- Job: gives the centre wing of a cargo drone its shape 400 mm from the centreline, and passes air load from the skins to two cross tubes.
- Datum: y forward, z up from the chord plane.
- Section inside the skins: nose at y 179, trailing edge at y −799, 81 mm above and 72 mm below the chord plane at y −86.
- Cross tubes: 87 mm at (−14, −18) and 24 mm at (−250, −10).
- Passages for leads: 14 mm at (120, 0) and 46 mm at (−129, −16).
- Three spanwise stringers, 1.5 mm thick and 18 mm deep, run unbroken under the upper skin at y −100, −165 and −230.
- Load: about 215 N of lift in a 3 g gust.
- Dry inside; every gram counts.
- 48 a year.

The load is small and the outline is long, so I want a thin, stiff sheet that can be cut to any curve without a tool: 3 mm plywood, laser-cut. The outline sits 0.15 mm inside the skins, for the bond.

Both tube holes are 0.2 mm larger than their tubes, so that the rib threads on and still stands square. The main tube lies low, which leaves just under 8 mm of plywood beneath it. That is the narrowest place around this hole.

The stringers cross the rib in half-laps. Slots 9 mm deep from the upper edge take half of each stringer's depth, so the rib keeps its material below them.

The rib stops 50 mm ahead of the trailing edge, where the section is only about 24 mm deep and the skins close on each other. Round holes lighten the rest, each as large as a 9 mm web allows.

The model, in FreeCAD:

```python
"""Inner centre rib."""

import math

import FreeCAD as App
import Part
from FreeCAD import Vector

BOND = 0.15
LAND = 0.3  # half the inside depth of a trailing edge
WING_JOINT_X, TAIL_JOINT_Y = 950, -1000
CENTRE = [(0, 181, -1500, -90, 96, 75, 4.4), (100, 181, -1440, -90, 95, 75, 4.1), (200, 180, -1260, -90, 91, 74, 3.3), (300, 180, -1000, -88, 86, 73, 2.7), (430, 179, -750, -85, 80, 72, 2.2),
          (565, 178, -584, -81, 75, 71, 1.9), (685, 177, -512, -78, 72, 70, 1.75), (850, 176, -465, -76, 69, 69, 1.7), (950, 175, -452, -75, 68, 68, 1.7), (1000, 174, -447, -74, 67, 67, 1.7)]


def curve(rows, at):
    """The row at that station, on smooth curves through the given rows that never overshoot them."""
    k = min(max(sum(r[0] <= at for r in rows) - 1, 0), len(rows) - 2)
    rate = lambda j, i: (rows[j + 1][i] - rows[j][i]) / (rows[j + 1][0] - rows[j][0])

    def slope(j, i):
        p, q = rate(max(j - 1, 0), i), rate(min(j, len(rows) - 2), i)
        return 2 * p * q / (p + q) if p * q > 0 else 0

    h = rows[k + 1][0] - rows[k][0]
    t = (at - rows[k][0]) / h
    return [(1 + 2 * t) * (1 - t) ** 2 * rows[k][i] + t * (1 - t) ** 2 * h * slope(k, i) + t * t * (3 - 2 * t) * rows[k + 1][i] + t * t * (t - 1) * h * slope(k + 1, i) for i in range(1, len(rows[0]))]


def steps(first, last, count):
    return [first + (last - first) * k / count for k in range(count + 1)]


def foil_height(y, front, back, crest, high, full):
    """Height of an aerofoil over its chord: an elliptic nose, then a convex run to the trailing edge."""
    if y >= crest:
        return high * math.sqrt(max(1 - ((y - crest) / (front - crest)) ** 2, 0))
    return LAND + (high - LAND) * (1 - ((crest - y) / (crest - back)) ** full)


def foil(front, back, crest, above, below, full, count=10):
    """An aerofoil as one run of points, from the trailing edge under the chord, round the nose and back."""
    ys = [front - (front - back) * (1 - math.cos(0.6 * math.pi * t)) / (1 - math.cos(0.6 * math.pi)) for t in steps(0, 1, count)]
    return [(y, -foil_height(y, front, back, crest, below, full)) for y in ys[:0:-1]] + [(y, foil_height(y, front, back, crest, above, full)) for y in ys]


def grown(outline, at, grow):
    """The outline at a station, moved out by a wall measured square to the surface."""
    run, before, after = outline(at), outline(at - 0.5), outline(at + 0.5)
    ring = [run[0], *run, run[-1]]
    points = []
    for k, (u, v) in enumerate(run):
        du, dv = ring[k + 2][0] - ring[k][0], ring[k + 2][1] - ring[k][1]
        nu, nv = dv / math.hypot(du, dv), -du / math.hypot(du, dv)
        su, sv = after[k][0] - before[k][0], after[k][1] - before[k][1]
        out = grow * math.hypot(1, su * nu + sv * nv)
        if k in (0, len(run) - 1):  # mitred with the blunt edge
            aside = 0.7 * grow * math.copysign(math.hypot(1, su), nu)
            points.append((u + aside, v + (out - aside * nu) / nv))
        else:
            points.append((u + out * nu, v + out * nv))
    return points


def wire(run, at):
    """A spline through the run, closed by a straight edge."""
    points = [Vector(u, v, at) for u, v in run]
    spline = Part.BSplineCurve()
    spline.interpolate(Points=points, Parameters=[float(k) for k in range(len(points))])
    return Part.Wire([spline.toShape(), Part.makeLine(points[-1], points[0])])


FAR = 3000


def centre_row(x):
    return curve([(-r[0], *r[1:]) for r in CENTRE[:0:-1]] + CENTRE, x)


def centre_outline(x):
    return foil(*centre_row(x), count=12)


def centre_height(x, y):
    front, back, crest, above, below, full = centre_row(x)
    return foil_height(max(y, back), front, back, crest, above, full)


def centre_body(grow):
    """A loft of the outline, with its stations along z. It is the forming tool's surface at grow 0."""
    xs = [r[0] for r in CENTRE if r[0] != WING_JOINT_X]
    stations = [-x for x in xs[:0:-1]] + xs
    return Part.makeLoft([wire(grown(centre_outline, at, grow), at) for at in stations], True, False, False, 8)


THIN_PLY = 1.5
PLY = 3
PLAY = 0.2
TAB, WEB = 24, 9  # width of a tab; what is left round a lightening hole
MAIN_TUBE = (-14, -18, 87, 84.2)
REAR_TUBE = (-250, -10, 24, 20.2)
CENTRE_STRINGER = 18
CENTRE_STRINGERS_Y = {"Front": -100, "Middle": -165, "Rear": -230}
CENTRE_RIBS_X = (400, 640, 947)
LEAD_WAY, FEED_WAY = (120, 0, 14), (-129, -16, 46)  # y, z, diameter


def holes(face, *rows):
    discs = [Part.Face(Part.Wire([Part.makeCircle(d / 2, Vector(u, v, 0))])) for u, v, d in rows]
    return face.cut(discs).Faces[0]


def lighten(face, first, last, v=0, largest=60):
    """A row of round holes from first to last, each as large as the outline and the other holes let it be."""
    edges, found, u = face.Wires, [], first

    def distance(shape, u):
        return shape.distToShape(Part.Vertex(u, v, 0))[0]

    def room(u):
        return min(largest, u - first, last - u, *(distance(e, u) - WEB for e in edges), *(u - c - d / 2 - WEB for c, _, d in found))

    while u < last:
        if 8 <= room(u) and room(u + 4) < room(u) + 2 and distance(face, u) < 1e-4:
            found.append((u, v, 2 * int(room(u))))
        u += 4
    return holes(face, *found)


def stringer_slot(u, top, depth):
    """In a rib, down from its upper edge at that height; the stringer is notched from below to the same line."""
    low = top - depth / 2 - BOND
    return Part.makePlane(THIN_PLY + 2 * BOND, top + 10 - low, Vector(u - THIN_PLY / 2 - BOND, low, 0))


x = CENTRE_RIBS_X[0]

# the rib is drawn in (y, z)
cutter = Part.makePlane(FAR, 2 * FAR, Vector(centre_row(x)[1] + 50, -FAR, x + PLY / 2))
rib = centre_body(-BOND).common(cutter).Faces[0]
rib = rib.translated(Vector(0, 0, -x - PLY / 2))
rib = holes(rib, *((y, z, d + PLAY) for y, z, d, _ in (MAIN_TUBE, REAR_TUBE)), LEAD_WAY, FEED_WAY)
rib = rib.cut([stringer_slot(y, centre_height(x, y), CENTRE_STRINGER) for y in CENTRE_STRINGERS_Y.values()]).Faces[0]
rib = lighten(rib, TAIL_JOINT_Y + TAB, -160)
rib = lighten(rib, 40, 104)

result = rib.translated(Vector(0, 0, -PLY / 2)).extrude(Vector(0, 0, PLY))
Part.show(result)
```
